This is the face to which tools are bolted on a small robot arm. Behind it sits a force sensor. Datum: the tool face and its axis.

1. Tool side to ISO 9409-1-50-4-M6: 63 mm outside, 31.5 H7 recess, four M6 on 50 mm at 45°, and a 6 H7 pin hole on the same circle at 0°.
2. Sensor: a ring 54.96 mm outside and 39 mm inside. Its face may lie up to 10 mm behind the tool face. Eight M3 screws on 47 mm, 20° either side of each quarter, reach 4.6 mm in.
3. The ring has a slot for a 2.5 mm pin, 23.5 mm out at 180°.
4. Inside the ring the sensor flexes and must touch nothing.
5. A foam seal presses on the rim outside the sensor.
6. Up to 17.5 N m in a collision, in any direction.
7. 3,000 a year.

The part is round and thin, with short threads, so it is turned from 7075-T6, which holds threads better than softer grades. The ISO holes are made in one set-up, so that they agree with each other.

It is 11 mm thick, which puts the sensor's face 10 mm behind the tool face, as far as the brief allows. The sensor sits in a 55 mm recess 1 mm deep, which centres it and leaves a 4 mm rim for the seal. The M6 holes are blind: 7.5 mm of thread in a core hole 9 mm deep, which leaves 1 mm under the sensor. In a 9 mm flange they would come right through and cut 0.5 mm into the rim, inside the seal. An open hole would then let water in to the sensor, and a long screw would push on its ring. The extra 2 mm weigh 17 g and set the tool 2 mm further out.

A common drill's point, 1.5 mm long here, would break through that last 1 mm, so the M6 core holes are finished with a flat-bottomed drill. Their threads are milled, which needs little room at the bottom. The tool's screws may reach 7.5 mm in; a longer one jams at the thread's end and leaves the tool loose. In a collision across the corners, two opposite screws 50 mm apart take 17.5 / 0.05 = 350 N each.

Inside 39 mm the seat is cut 0.5 mm deeper, so that only the sensor's ring touches. The tool's recess is 6 mm deep, which leaves a closed 3.5 mm floor between tool and sensor. That floor carries no load.

The M3 threads are 5.5 mm deep, and a pressed pin at 180° sets the sensor's angle. The M3 core holes are 7 mm deep, which leaves 3 mm under the tool face. A common drill's point may take 0.75 mm of that and still leaves 2.25 mm; in a 9 mm flange it would leave only 0.25 mm.

The model, in CadQuery:

```python
"""Tool flange."""

import math
import cadquery as cq

PITCH = {2: 0.4, 2.5: 0.45, 3: 0.5, 4: 0.7, 5: 0.8, 6: 1}
LEAD = 0.4  # lead-in chamfer
DOWEL_TIGHT = 0.01
KEY_D = 2.5
KEY_LONG = 6
TOOL_R, TOOL_THICK = 31.5, 11  # thick enough for blind M6 holes
ISO_BOLT_R, ISO_RECESS, ISO_DEEP, ISO_PIN = 25, 31.5, 6, 6  # ISO 9409-1-50-4-M6
SENSOR_R = 27.5
SENSOR_RING_R = 19.5
SENSOR_SINK = 1
SENSOR_BOLT_R = 23.5
RING_KEY = (SENSOR_BOLT_R, 180)
SENSOR_Z = TOOL_THICK - SENSOR_SINK


def polar(r, angle):
    return r * math.cos(math.radians(angle)), r * math.sin(math.radians(angle))


def circle_of(count, r):
    """Places on a bolt circle, half a step off x."""
    return [polar(r, (k + 0.5) * 360 / count) for k in range(count)]


def drilled(places, z, d, depth):
    """What plain holes take out of a piece, up from z or down if depth is negative."""
    return cq.Workplane("XY", origin=(0, 0, z)).pushPoints(places).circle(d / 2).extrude(depth)


def sensor_bolts():
    return [polar(SENSOR_BOLT_R, quarter + side * 20) for quarter in range(0, 360, 90) for side in (-1, 1)]


def tool_flange_profile():
    """The outside, then the sensor's seat with its relief, and the ISO recess."""
    recess = ISO_RECESS / 2
    return [(TOOL_R - 1, 0), (TOOL_R, 1), (TOOL_R, TOOL_THICK - LEAD), (TOOL_R - LEAD, TOOL_THICK),
            (SENSOR_R, TOOL_THICK), (SENSOR_R, SENSOR_Z), (SENSOR_RING_R, SENSOR_Z),
            (SENSOR_RING_R, SENSOR_Z - 0.5), (0, SENSOR_Z - 0.5),
            (0, ISO_DEEP), (recess, ISO_DEEP), (recess, LEAD), (recess + LEAD, 0)]


def make_tool_flange():
    iso_bolts = circle_of(4, ISO_BOLT_R)
    return (
        cq.Workplane("XZ")
        .polyline(tool_flange_profile())
        .close()
        .revolve(360, (0, 0, 0), (0, 1, 0))
        # tool face: threads, their cores and the pin
        .cut(drilled(iso_bolts, 0, 6, 7.5))
        .cut(drilled(iso_bolts, 0, 6 - PITCH[6], 7.5 + 1.5 * PITCH[6]))
        .cut(drilled([(ISO_BOLT_R, 0)], 0, ISO_PIN, 5.5))
        # sensor's seat: threads, their cores and the pressed dowel
        .cut(drilled(sensor_bolts(), SENSOR_Z, 3, -5.5))
        .cut(drilled(sensor_bolts(), SENSOR_Z, 3 - PITCH[3], -(5.5 + 3 * PITCH[3])))
        .cut(drilled([polar(*RING_KEY)], SENSOR_Z, KEY_D - 2 * DOWEL_TIGHT, -KEY_LONG / 2))
    )


result = make_tool_flange()
```
